The middle finger of a prosthetic hand is a 4 mm aluminium blade with a 6 mm hole, and it swings 44° on a fixed, hardened pin of 3.96 mm diameter; this piece is the bearing between the two. The pin ends 0.95 mm beyond the blade's outer face, the frame stands 0.5 mm from its inner face, and a blow on the fingertip can load the bearing with 510 N. It is greased once at assembly and works under a glove, in 1,500 hands a year.

Aluminium would gall on a hard pin, so the blade gets a turned bush of phosphor bronze, which stands slow, heavily loaded swinging with little grease.

The outside is 6.03 mm, a press of 0.03 in the hole. Pressing closes the bore by about 0.02, so it is made 4.03 and ends near 4.01, with 0.05 of play on the pin. Between its chamfers the bore bears over 3.85 mm: 510 / (4 × 3.85) = 33 MPa.

An 8 mm flange, 0.45 thick, stops the bush at the right depth. It lies on the outer face, within the pin's length. On the inner side the bush ends flush with the blade and keeps the 0.5 mm to the frame.

CAD program (CadQuery, mm):

```python
"""Short bush."""

import cadquery as cq

PIVOT_D = 4
PRESS = 0.03
BUSH_CLOSURE = 0.03  # a bush is reamed this much over, because pressing it in closes its bore by 0.02
DIGIT_T = 4
BUSH_D, BUSH_FLANGE_D, BUSH_FLANGE_T = 6, 8, 0.45

SHORT_BUSH_L = DIGIT_T

bush = (
    cq.Workplane("XY", origin=(0, 0, -BUSH_FLANGE_T))
    .circle(BUSH_FLANGE_D / 2)
    .extrude(BUSH_FLANGE_T)
    .faces(">Z")
    .workplane()
    .circle((BUSH_D + PRESS) / 2)
    .extrude(SHORT_BUSH_L)
    .faces(">Z")
    .workplane()
    .hole(PIVOT_D + BUSH_CLOSURE)
    .faces(">Z")
    .edges()
    .chamfer(0.3)
    .faces("<Z")
    .edges(cq.selectors.RadiusNthSelector(0))
    .chamfer(0.3)
)

result = bush
```
